Background: a small bronze worm wheel is clamped by springs on its shaft and slips under a knock. Between wheel and springs goes a part that rubs on the wheel but must never let the slipping turn the springs or their nut.

What it has to do:
- Sit on a 4 mm shaft with one flat, 1.5 mm from the axis, and slide freely along it.
- Rub on the wheel's end face, which is sunk inside a diameter of 7 mm.
- Take 260 N from disc springs of 10 mm outside and 4.2 mm bore.
- Carry the friction of that face into the shaft.
- Use no more than 1.5 mm of the shaft's length.

One is needed in each of 120 products a year.

It is a flat disc with a D-shaped hole, so I cut it by laser from 316 sheet, 1.21 mm thick, and tumble it to take off the burr that would score the bronze.

The outside is 10 mm, the same as the springs. It touches the wheel from 7 to 10 mm diameter, a mean radius of 4.25 mm. With a friction of 0.15, 260 N gives 0.17 N m there.

The hole has 0.1 mm of play all round, flat included, and so slides along the shaft as the springs are set. Its flat passes the 0.17 N m to the shaft as more than 120 N near the flat's edge. A plain round hole would let the disc creep with the wheel and work the nut loose.

The part in CadQuery (millimetres):

```python
"""Clutch washer."""

import math

import cadquery as cq

TILT_BEARING = (4, 9, 4)
CLUTCH_WASHER = (10, 1.21)
CLUTCH_FLAT = 0.5
CLUTCH_PLAY = 0.1


def flatted(section, d, flat):
    """A round with a flat at that distance toward +x."""
    half = math.sqrt((d / 2) ** 2 - flat**2)
    return section.moveTo(flat, -half).threePointArc((-d / 2, 0), (flat, half)).close()


def clutch_washer_outline():
    radius = TILT_BEARING[0] / 2 + CLUTCH_PLAY
    washer = cq.Workplane("XY").circle(CLUTCH_WASHER[0] / 2)
    return flatted(washer, 2 * radius, radius - CLUTCH_FLAT)


result = clutch_washer_outline().extrude(CLUTCH_WASHER[1])
```
